Each road wheel of a small tracked robot overhangs from a thin side plate. This part is the fixed axle between them.

Datum: the plate's outer face, z = 0; outward is +z.
- An M4 × 50 screw passes through the part and the plate at 2 N m, about 2.5 kN. An 8 mm washer sits under its head at the outer end.
- The plate's hole is 4.3 mm. On two of the ten axles it is a slot with 4.5 mm of travel.
- Wheel: plain plastic bores between z = 18.5 and 39.5, tapering from 6.94 to 6.5 mm. Its hub's inner end face is 10 mm across, and the bore's mouth there has a 0.4 mm × 45° lead-in. It needs 0.2 mm of end play each way and must stay free when the screw is tight.
- Worst load: 70 N across the axle at z = 39.5, with the track stalled.
- Greased, dusty, indoors. 30,000 a year.

The screw must clamp hard while the wheel stays free, so the part is a rigid spacer 39.7 mm long. Its 21.4 mm journal is 0.4 mm longer than the wheel's hub, which gives the end play whatever the torque on the screw.

The journal grows from 6.3 to 6.75 mm at the bores' own taper, so they bear over their full length. At its root the load gives 70 N × 21.2 mm = 1.5 N m, or 58 MPa in bending with the 4.2 mm bore. A 0.4 mm radius eases that corner.

Behind it a 10 mm shoulder stops the wheel and forms the foot. The foot takes 70 N × 39.5 mm = 2.8 N m. On a round hole the clamp holds it flat to 2.5 kN × (4.7² + 2.15²) / (4 × 4.7) = 3.6 N m. Over a slot the contact is smaller, and that case is to be tested.

Free-cutting steel is turned from bar and drilled from both ends, then blackened against rust.

CAD program (build123d, mm):

```python
"""Axle sleeve. Its foot stands on the plate at z = 0. The wheel turns on its journal, between the shoulder and the screw's washer."""

from math import radians, tan
from build123d import *

SHEET_T = 2.5
PLATE_Y = 73
WHEEL_Y = 129.5
HEAD_DEPTH = 14.5
HUB_END = 35.5
END_PLAY = 0.2
AXLE_SLEEVE_D = 10
AXLE_SLEEVE_BORE = 4.2
JOURNAL_D = 6.3
JOURNAL_ROOT_R = 0.4
AXLE_SLEEVE_Y = PLATE_Y + SHEET_T
SHOULDER_L, JOURNAL_L = WHEEL_Y - HUB_END - END_PLAY - AXLE_SLEEVE_Y, HUB_END - HEAD_DEPTH + 2 * END_PLAY
EDGE_BREAK = 0.3
DRAFT_ANGLE = 0.6
DRAFT = tan(radians(DRAFT_ANGLE))
BASE = (Align.CENTER, Align.CENTER, Align.MIN)

with BuildPart() as sleeve:
    Cylinder(AXLE_SLEEVE_D / 2, SHOULDER_L, align=BASE)
    with Locations((0, 0, SHOULDER_L)):
        Cone(JOURNAL_D / 2 + JOURNAL_L * DRAFT, JOURNAL_D / 2, JOURNAL_L, align=BASE)
    foot, shoulder, end = sleeve.edges().filter_by(GeomType.CIRCLE).group_by(Axis.Z)
    root, rim = shoulder.sort_by(SortBy.RADIUS)
    chamfer([*foot, rim, *end], EDGE_BREAK)
    fillet(root, JOURNAL_ROOT_R)
    Hole(AXLE_SLEEVE_BORE / 2)

result = sleeve.part
```
